A rubber splash skirt hangs at the front and at the rear of the scrub head. We need the piece that holds each skirt against the head's steel flange.

Measure from the middle screw. M6 screws stand at 0 and ±200 mm in one level row, with their nuts behind the flange. The skirt is 480 mm long and 3 mm thick, and reaches from 14 mm above the row to 76 mm below. The flange is flat from 14 mm below the row to 18 mm above.

A snagged skirt can pull outward with about 50 N midway between two screws. Everything here is wet with detergent, and cleaners wipe it by hand. We need 4,000 a year.

Three screws alone would let the rubber gape between them, so a strip has to spread their grip over the full 480 mm.

I make it 22 mm high, 11 mm to each side of the row. Its lower edge then stays 3 mm above the flange's edge and its upper edge 3 mm below the skirt's, so the rubber is backed wherever it is squeezed.

At 2 mm thick, the 50 N pull over a 200 mm span gives at most 50 × 200 / 4 = 2,500 N mm on 14.7 mm³, or 170 MPa. That is within the 210 MPa of stainless 304, which also needs no coating in detergent.

The strip is laser-cut flat, with three 6.6 mm holes and 3 mm corner radii for the cleaners' hands. Those radii alone would leave the long edges square and sharp from the laser, which can cut a wiping hand. So all edges on both faces, the holes' too, are deburred and rounded by 0.3 mm before the strip is fitted. It is symmetrical, so it fits front and rear and either way round.

CAD program (CadQuery, mm):

```python
"""Skirt strap."""

import cadquery as cq

SKIRT_HOLES = (-200, 0, 200)

result = (
    cq.Workplane("XY")
    .box(480, 22, 2, centered=(True, True, False))
    .edges("|Z")
    .fillet(3)
    .faces(">Z")
    .workplane(origin=(0, 0, 2))
    .pushPoints([(x, 0) for x in SKIRT_HOLES])
    .hole(6.6)
    # Deburred edges on both faces, for hands that wipe along them
    .faces("|Z")
    .edges()
    .fillet(0.3)
)
```
